- Closes the hole where three leads leave the top of a wrapped battery, against dust and damp. It need not be watertight.
- Datum: the hole's centre, at the underside of the lid.
- The lid is 0.5 mm glass-epoxy with an 18 mm hole. On it lies a 0.15 mm PVC film with a 22 mm hole. Foam closes the lid's hole from below, level with the datum.
- The leads lie side by side in a row about 11.7 mm wide and 4 mm thick. They come up through the hole toward the front, at 50° to the lid.
- An outer film begins 16 mm in front of the centre and must stay free.
- A tie inside the pack takes any pull on the leads, but they still flex here when handled.
- The connectors are fitted before the hole is closed. Bare copper and solder joints lie close below.
- One per pack, 30,000 packs a year.

With connectors already on the leads, a ready-made grommet would have to be split or stretched over them. The seal is therefore dispensed in place, round the leads, and cures there.

Silicone stays soft, so it follows the leads as they flex. A neutral-cure grade gives off no acid that could attack the copper below. It is also non-slump, so it keeps its shape until it has set.

The seal is stepped. It fills the lid's 18 mm hole and the film's 22 mm hole, which gives it a 2 mm ring of lid to bond to. Above that a cap 30 mm across and 0.8 mm thick laps 4 mm over the film and covers its cut edge. The cap's radius of 15 mm stays 1 mm short of the outer film.

The leads pass through a slot of 11.8 x 4 mm, tilted to their 50°. The seal is 1.45 mm high in all, so it touches about 1.45 / sin 50° = 1.9 mm of their length. That is enough for dust, and the tie takes the pull.

CAD program (build123d, mm):

```python
"""Lead seal. It fills the holes of lid and film from the foam up, and laps over the film's edge.

z = 0 is the underside of the lid, and the front is toward -y. The origin lies on the pack's vertical centre line:
the hole's centre, the brief's datum, is at x = 11, y = -10.5.
"""

from math import cos, radians, sin
from build123d import *

ROWS = 10
PITCH = 20.2
POCKET_D = 18.6
HOLDER_WALL = 1.2
HOLDER_H = (ROWS - 1) * PITCH + POCKET_D + 2 * HOLDER_WALL
PAD = 1
LAMINATE = 0.5
INNER_FILM = 0.15
OUTER_FILM = 0.2
BAY_H = 11
BASE_Z = OUTER_FILM + INNER_FILM
BLOCK_Z = BASE_Z + LAMINATE + PAD + HOLDER_H / 2
LID_Z = BLOCK_Z + HOLDER_H / 2 + BAY_H
PARTITION = (73, 64.5, 1)
GROOVE_UP = 1
PARTITION_Z = BLOCK_Z + HOLDER_H / 2 + GROOVE_UP
BMS_T = 1.6
BMS_Z = PARTITION_Z + PARTITION[2]
BMS_TOP = BMS_Z + BMS_T
CABLE_D = 4
LEAD_PITCH = 3.9
LEAD_BEND = 14.5
LEAD_RISE = 50
LEAD_FLAT = 3.5
TIE_AT = (11, 4.5)
TIE_SPAN = 2 * LEAD_PITCH + CABLE_D
CABLE_X, BLACK_X, RED_X = (TIE_AT[0] + k * LEAD_PITCH for k in (-1, 0, 1))
LEAD_Z, LEAD_OUT = BMS_TOP + CABLE_D / 2, Vector(0, -1, 0).rotate(Axis.X, -LEAD_RISE)
EXIT_AT, EXIT_D, FILM_HOLE, SEAL_D, SEAL_CAP = (TIE_AT[0], -10.5), 18, 22, 30, 0.8
UP = (Align.CENTER, Align.CENTER, Align.MIN)
ABOVE = (0, 0, 1)
RIGHT = (1, 0, 0)
OUTWARD = ((0, -1, 0), (0, 1, 0))  # from the front, from the back


def bend(start, heading, toward, radius, angle=90):
    """Points along a wire that leaves start along heading and turns toward one side."""
    turns = [radians(angle * k / 4) for k in range(5)]
    return [Vector(start) + (Vector(heading) * sin(turn) + Vector(toward) * (1 - cos(turn))) * radius for turn in turns]


def upsweep(x):
    """A lead's bend from the tie up into the lid's hole."""
    return bend((x, TIE_AT[1] - LEAD_FLAT, LEAD_Z), OUTWARD[0], ABOVE, LEAD_BEND, LEAD_RISE)


with BuildPart() as seal:
    for diameter, z, height in (EXIT_D, 0, LAMINATE), (FILM_HOLE, LAMINATE, INNER_FILM), (SEAL_D, LAMINATE + INNER_FILM, SEAL_CAP):
        with Locations((*EXIT_AT, z)):
            Cylinder(diameter / 2, height, align=UP)
    with BuildSketch(Plane(upsweep(BLACK_X)[-1] - (0, 0, LID_Z), RIGHT, LEAD_OUT)):
        SlotOverall(TIE_SPAN, CABLE_D)
    extrude(amount=EXIT_D, both=True, mode=Mode.SUBTRACT)

result = seal.part
```
